- Seven of these stand in each pump stage. They take the swirl out of the water and lead it inward to the next impeller's eye.
- Datum: the pump's axis and the top of a 120 mm vane plate, to which each vane is welded. A shell's flat top lies 11 mm above and is welded on too.
- The impeller turns anticlockwise from above, and so does the arriving water.
- At 59 mm radius 17 m³/h flows inward at about 1.2 m/s, with up to 8.6 m/s of swirl if friction took none.
- The water should leave almost radially at 30 mm radius.
- Clean water to 70 °C.
- 28 per pump, 140,000 a year.

A single arc does the whole turn, so the vane can be stamped from 1 mm 304 strip and bent in the same die, which matters at 140,000 a year. It is 11 mm high and fills the gap, ready for welding along both edges.

At the inner end it stands at 80° to the circle, so hardly any swirl is left for the next impeller.

The outer end is a compromise. With all its swirl the water would arrive at about 8°. Seven 1 mm edges at that angle would block 14% of the way in. At 15° they block 7%, and friction in the turn before the vanes slows the swirl and steepens the flow. I take 15°, to be proved by a head test.

These two angles fix an arc of 24.9 mm radius, centred 35.5 mm off the axis. Going inward it curves anticlockwise, with the water.

The model, in OpenSCAD:

```openscad
// Return vane.

$fn = 96;

PITCH = 45;
THIN = 1;
BAFFLE_Z = 32;
RETURN_VANE = [30, 80, 59, 15];
RETURN_H = PITCH - BAFFLE_Z - 2 * THIN;

// The arc that crosses two circles at these angles: its radius, how far off its centre is, and the angles of its ends.
function vane_arc(r1, angle1, r2, angle2) =
    let (
        radius = (r2^2 - r1^2) / (2 * (r2 * cos(angle2) - r1 * cos(angle1))),
        off = sqrt(r2^2 + radius^2 - 2 * r2 * radius * cos(angle2)),
        ends = [for (r = [r1, r2]) acos((r^2 - off^2 - radius^2) / (2 * off * radius))]
    )
    [radius, off, ends[0], ends[1]];

// The point at this radius and angle.
function polar(r, angle) = [r * cos(angle), r * sin(angle)];

// The points of an arc about the origin, both ends included.
function arc_points(r, start, end) =
    let (steps = ceil($fn * abs(end - start) / 360))
    [for (i = [0:steps]) polar(r, start + (end - start) * i / steps)];

module return_vane(ends, height) {
    arc = vane_arc(ends[0], ends[1], ends[2], ends[3]);
    radius = arc[0];
    off = arc[1];
    inner = arc[2];
    outer = arc[3];
    concave = radius - THIN / 2;
    convex = radius + THIN / 2;

    translate([off, 0, 0])
        linear_extrude(height)
            polygon(concat(
                arc_points(convex, outer, inner),
                arc_points(concave, inner, outer)
            ));
}

return_vane(RETURN_VANE, RETURN_H);
```
